A serving robot holds its tray on a welded carrier. Two bars, one to each side, link the carrier's central spine to the plates at the robot's hands. Design that bar; one design should fit both sides.

Measured from the robot's centre line:
- the spine's flat side is at 7.5 mm;
- the hand plate is upright and turned by 8° in plan, because the forearms splay. Its near face is 218.4 mm out on the bar's axis.

The tray's underside is 9.5 mm above the bar's axis, with a 2 mm rubber pad between. An obstacle sensor hangs below.

Dishes, tray and carrier weigh 121 N in all, and the two bars take all of it to the hands. The load's middle is 75 mm ahead of the bars, so each is also twisted by 4.5 N m. Food and drinks get spilled on it, and it is wiped with cleaner. 400 pieces a year.

Twist as well as bending calls for a closed section, and spills call for stainless. Square 304 tube, 15 × 15 × 1.5 mm, gives both, with flat faces for pad, sensor and welds. Its top then lies 7.5 mm above the axis, just under the 2 mm pad.

Taken as a beam between the hands, 437 mm apart, the pair bends most at the spine: 121 × 0.437 / 4 = 13.2 N m. On a section modulus of about 310 mm³ that is 43 MPa. The twist adds a shear of 4,500 / (2 × 13.5² × 1.5) = 8 MPa. Both are far below the yield of about 200 MPa.

The bar is 210.9 mm long on its axis. One end is sawn square for the spine, the other at 8°, so it meets the hand plate without a gap to fill. Turned over, the same bar fits the other side. It has no holes where liquid could enter.

The part in build123d (millimetres):

```python
"""Grip bar, as it lies on the robot's left: x runs outward from the spine's side, 7.5 mm from the robot's centre line; the robot faces -y, and z is up."""

import math
from build123d import *

SHEET = 3
ARM_X = 201
ARM_Y = 20
SPLAY = 8
PALM_FLAT = -16
BAR = 15
BAR_WALL = 1.5
BAR_R = 2
GRIP_Y = -240


def sin(degrees):
    return math.sin(math.radians(degrees))


def cos(degrees):
    return math.cos(math.radians(degrees))


def tan(degrees):
    return math.tan(math.radians(degrees))


def box_tube(width, height, wall, radius, length):
    """Along x from 0."""
    with BuildPart() as tube:
        with BuildSketch(Plane.YZ):
            RectangleRounded(width, height, radius)
            RectangleRounded(width - 2 * wall, height - 2 * wall, radius - wall, mode=Mode.SUBTRACT)
        extrude(amount=length)
    return tube.part


GRIP_L = ARM_X + (ARM_Y - GRIP_Y) * tan(SPLAY) + (PALM_FLAT - SHEET) / cos(SPLAY) - BAR / 2

with BuildPart() as bar:
    add(box_tube(BAR, BAR, BAR_WALL, BAR_R, GRIP_L + BAR))
    split(bisect_by=Plane((GRIP_L, 0, 0), z_dir=(-cos(SPLAY), -sin(SPLAY), 0)))

result = bar.part
```
